A small encoder sits in an open-topped square cap on an outdoor fire monitor, and this lid shuts the cap against spray and keeps the encoder down. The cap is 34 mm square with 3 mm corners; from its centre, an 18.2 mm encoder pocket ends flush with the top, a 6 mm wide notch runs out to one side with a round rubber cable bush standing 0.15 mm proud, its 9 mm collar against the cap's outside, and two M3 screws pass at 15.25 mm radius, at 135° and 315° when the notch points to 270°. Those screws are 25 mm long under the head and go on through 14 mm of cap into threads 5.75 mm deep; each monitor has two such caps, so 600 lids are needed a year.

A flat plate does all of this, so I cut it by laser from 5052 sheet, drill two 3.4 mm holes, tumble the edges and anodise it black.

The outline repeats the cap's 34 mm square and 3 mm corners, which leaves no ledge for water and covers both pocket and notch. Pressed down, the plate squeezes the proud cable bush by 0.15 mm and so holds it in the notch. The round bush leaves the notch's two upper corners open; they lie 4.24 mm from its axis, so its collar, 4.5 mm in radius, just covers them from outside. That turns spray away but is no watertight seal.

The screws settle the thickness. With 14 mm of cap below, a 6 mm lid leaves 25 − 20 = 5 mm in the thread, inside the 5.75 mm available. A 3 mm lid would drive the same screw 8 mm in, and it would bottom before it clamped. The holes keep about 4.5 mm of metal to the edges.

The model, in build123d:

```python
"""Cap lid."""

import math
from build123d import *

CAP_W = 34
CAP_LID_T = 6
CAP_SCREW_R = 15.25
CLEAR = {3: 3.4, 4: 4.5, 5: 5.5, 6: 6.6, 8: 8.4}
DOWN = (Align.CENTER, Align.CENTER, Align.MAX)


def polar(r, angle, centre=(0, 0)):
    return centre[0] + r * math.cos(math.radians(angle)), centre[1] + r * math.sin(math.radians(angle))


def bore(d, depth):
    Cylinder(d / 2, depth, align=DOWN, mode=Mode.SUBTRACT)


CAP_SCREWS = [polar(CAP_SCREW_R, turn) for turn in (135, 315)]


def cap_outline():
    with BuildSketch() as outline:
        RectangleRounded(CAP_W, CAP_W, 3)
    return outline.sketch


with BuildPart() as lid:
    extrude(cap_outline(), CAP_LID_T)
    with Locations(*[(x, y, CAP_LID_T) for x, y in CAP_SCREWS]):
        bore(CLEAR[3], CAP_LID_T)

result = lid.part
```
